Grip on carpet, tile and door sills is what this tyre is for. It goes on a robot vacuum's drive wheel of 72 mm nominal diameter. Heights are from the hub's inboard face.

- Rim: 62 mm across, from 1.8 to 14.6 mm, with ten keys 2 mm wide and 1 mm high. The first is at 4.5°.
- Hub disc: 65.4 mm across, below 1.8 mm.
- A dish, fitted after the tyre, has a lip 56.2 mm across whose underside is at 15.8 mm.
- A fixed guard covers the upper half at 37.8 mm radius.

The wheel carries 16 N and passes up to 1 N m, both ways. Hair and grit are everywhere. The tyre must not creep or walk off. 500,000 a year, fitted without glue.

No glue means that the shape must hold the tyre. It is injection moulded in TPE, which is soft enough to grip and to stretch over the rim. The bore is moulded 0.7 mm smaller in radius than the rim, a stretch of 0.7/30.3 = 2.3%.

Slots in the bore fit the ten keys. At 1 N m each key pushes with only about 3 N, so the tyre can't creep round. A thin bead folds over the rim's end at 14.6 to 15.7 mm. The dish's lip then covers it with 0.1 mm to spare and stops the tyre walking off.

The tread is moulded at 71.3 mm, and the stretch brings it slightly over 72 mm, still clear of the guard. It has two staggered rows of 20 pockets, 1.8 mm deep. Each pocket opens to its own side, so the mould parts at the crown without slides, and grit can work out sideways.

The part in CadQuery (millimetres):

```python
"""Tyre."""

import math
import cadquery as cq

DRAFT = 0.75
WHEEL_D, TYRE_H = 72, (1, 17.2)
LUGS, POCKET_W, POCKET_DEPTH, POCKET_L = 20, 5.2, 1.8, 7.7
DISC_R, DISC_T, DRUM_R, DRUM_H = 32.7, 1.8, 31, 14.6
KEYS, KEY_W, KEY_H = 10, 2, 1
TYRE_STRETCH = 0.7  # the bore's radius is moulded this much under the rim's
TYRE_MOULDED_D = WHEEL_D - TYRE_STRETCH  # the stretch brings it up to the wheel's size
TYRE_LIP_R, TYRE_BEAD_R, TYRE_BEAD_H = 28.5, 26.5, 15.7
TYRE_RING_R, TYRE_RING_DEPTH, TYRE_SHOULDER = 30.4, 0.4, 0.9


def lean(height, draft=DRAFT):
    return height * math.tan(math.radians(draft))


def drum(radius=DRUM_R):
    """The rim that the tyre sits on, with its keys."""
    height = DRUM_H - DISC_T
    rim = cq.Solid.makeCone(radius, radius - lean(height), height, pnt=cq.Vector(0, 0, DISC_T))
    keys = (
        cq.Workplane("XY", origin=(0, 0, DISC_T))
        .polarArray(radius, 90 / LUGS, 360, KEYS)
        .rect(2 * KEY_H, KEY_W)
        .extrude(height, taper=DRAFT)
    )
    return cq.Workplane(obj=rim).union(keys)


# drawn as moulded; stretched on the rim, its tread and bead stand about 0.7 further out
inner, outer = TYRE_H
middle, crown = (inner + outer) / 2, TYRE_MOULDED_D / 2
shoulder, lip = crown - lean(middle - inner, 1.5), DISC_R - TYRE_STRETCH
tyre = (
    cq.Workplane("XZ")
    .polyline([
        (lip, inner), (shoulder, inner), (crown, middle), (shoulder, outer), (TYRE_RING_R + TYRE_RING_DEPTH, outer),
        (TYRE_RING_R, outer - TYRE_RING_DEPTH), (TYRE_LIP_R, outer - TYRE_RING_DEPTH), (TYRE_LIP_R, TYRE_BEAD_H),
        (TYRE_BEAD_R, TYRE_BEAD_H), (TYRE_BEAD_R, DRUM_H), (DRUM_R - 2, DRUM_H), (DRUM_R - 2, DISC_T), (lip, DISC_T),
    ])
    .close()
    .revolve(360, (0, 0, 0), (0, 1, 0))
    .edges(cq.selectors.RadiusNthSelector(-2))
    .fillet(TYRE_SHOULDER)
    .cut(drum(DRUM_R - TYRE_STRETCH))
)

# two staggered rows of pockets, each open to its own side
grow = lean(POCKET_L, 1.5)
lower_row = (
    cq.Workplane("XY", origin=(0, 0, inner))
    .polarArray(crown + (1 - POCKET_DEPTH) / 2, 180 / LUGS, 360, LUGS)
    .rect(POCKET_DEPTH + 1 + 2 * grow, POCKET_W + 2 * grow)
    .extrude(POCKET_L, taper=1.5)
)
upper_row = lower_row.mirror("XY", (0, 0, middle)).rotate((0, 0, 0), (0, 0, 1), 180 / LUGS)

result = tyre.cut(lower_row).cut(upper_row)
```
